Stiffen a robot's tray fork from both sides of the tool body. One piece should fit left and right.

Measure y from the tool's front toward the tines' tips, z up from the fork's top face. The body is 80 mm long and 52 mm high; its sides have M4 threads, 8 mm deep, at (y, z) = (18, 26) and (66, 26). The 5 mm fork plate lies below and stands out 10 mm past each side of the body. M4 screws come up through it 5 mm from the body, at y = 90 and 140, and project 7 mm. A front plate has an M3 screw at z = 26, also 5 mm from the body, projecting 4 mm.

The tray begins at y = 161. It puts 17.5 N on each side at y = 236. Light and clean, please; 60 a year.

The fork sags least if it is held close to the tray, so the cheek runs along it to y = 154, 7 mm short of the tray. Behind, it stands against the full 52 mm height of the body.

It is 10 mm 6061-T6 plate, laser cut, drilled in a jig and anodised. The thickness comes from the edge threads: an M4 in the middle of the edge keeps 3 mm on either side, and the cheek ends flush with the fork.

Past the body the bending falls toward the tip, so the top edge steps down to 38 mm at y = 104 and slopes to 12 mm at the end. At y = 140 it is still 19 mm high, enough for a thread 8 mm deep.

Two 4.5 mm holes go straight through, and the edge threads lie in the mid-plane. Either face can therefore lie against the body, and one piece fits both sides.

CAD program (build123d, mm):

```python
"""Cheek, drawn lying flat: x is the brief's y, y is the brief's z, and z runs through the thickness."""

from collections import namedtuple
from build123d import *

PITCH = {3: 0.5, 4: 0.7, 5: 0.8, 6: 1, 8: 1.25, 12: 1.75}
TAP_DRILL = {3: 2.5, 4: 3.3, 5: 4.2, 6: 5, 8: 6.8}
CLEARANCE = {3: 3.4, 4: 4.5, 5: 5.5, 6: 6.6, 8: 9}
SUNK_HEAD = 2.24  # ISO 10642: head over thread
TOOL_H = 52
CHEEK_T, CHEEK_TOP_L, CHEEK_L, CHEEK_STEP, CHEEK_TIP = 10, 104, 154, 14, 12
FACE_SCREW_ZS = (4, 26, 48)
CHEEK_SCREWS, FORK_SCREW_YS = ((18, 26), (66, 26)), (40, 90, 140)
X, Y, Z = Vector(1, 0, 0), Vector(0, 1, 0), Vector(0, 0, 1)
Drilled = namedtuple("Drilled", "at along d depth tap sink bore ream", defaults=(None, None, None, False))


def cleared(points, along, m, depth, sunk=False, bore=None):
    """Clearance holes for screws of thread m."""
    return [Drilled(Vector(p), along, CLEARANCE[m], depth, sink=round(SUNK_HEAD * m, 2) if sunk else None, bore=bore) for p in points]


def tapped(points, along, m, depth, through=False):
    """Tapped holes; a blind one is drilled three pitches deeper."""
    return [Drilled(Vector(p), along, TAP_DRILL[m], depth if through else depth + 3 * PITCH[m], tap=(m, depth)) for p in points]


def drill(holes):
    """Cuts holes into the part that is being built."""
    cutters = []
    for hole in holes:
        d = hole.tap[0] if hole.tap else hole.d
        section = [(0, 0), (d / 2, 0)]
        if hole.sink:
            section = [(0, 0), (hole.sink / 2, 0), (d / 2, (hole.sink - d) / 2)]
        if hole.bore:
            section = [(0, 0), (hole.bore[0] / 2, 0), (hole.bore[0] / 2, hole.bore[1]), (d / 2, hole.bore[1])]
        if hole.tap and hole.tap[1] < hole.depth:
            section += [(d / 2, hole.tap[1]), (hole.d / 2, hole.tap[1])]
        section += [(section[-1][0], hole.depth), (0, hole.depth)]
        cutters.append(Solid.revolve(half_section(section), 360, Axis.Z).moved(Location(Plane(hole.at, z_dir=hole.along))))
    add(cutters, mode=Mode.SUBTRACT)


def outline(points):
    """A face in XY through corners (u, v); a third number rounds that corner."""
    face = Face(Wire.make_polygon([(p[0], p[1], 0) for p in points]))
    for u, v, radius in (p for p in points if len(p) > 2):
        face = face.fillet_2d(radius, [face.vertices().sort_by_distance((u, v, 0))[0]])
    return face


def half_section(points):
    """The section (r, z) of a round piece, ready to revolve about z."""
    return outline(points).rotate(Axis.X, 90)


CHEEK_OUTLINE = [(0, 0), (CHEEK_L, 0), (CHEEK_L, CHEEK_TIP), (CHEEK_TOP_L, TOOL_H - CHEEK_STEP), (CHEEK_TOP_L, TOOL_H), (0, TOOL_H)]
CHEEK_SIDE_HOLES = cleared([(y, z, CHEEK_T) for y, z in CHEEK_SCREWS], -Z, 4, CHEEK_T)
CHEEK_HOLES = CHEEK_SIDE_HOLES + tapped([(y, 0, CHEEK_T / 2) for y in FORK_SCREW_YS[1:]], Y, 4, 8) + tapped([(0, FACE_SCREW_ZS[1], CHEEK_T / 2)], X, 3, 6)
face = outline(CHEEK_OUTLINE)
thickness = CHEEK_T
holes = CHEEK_HOLES

with BuildPart() as plate:
    extrude(face, amount=thickness, dir=Z)
    if holes:
        drill(holes)

result = plate.part
```
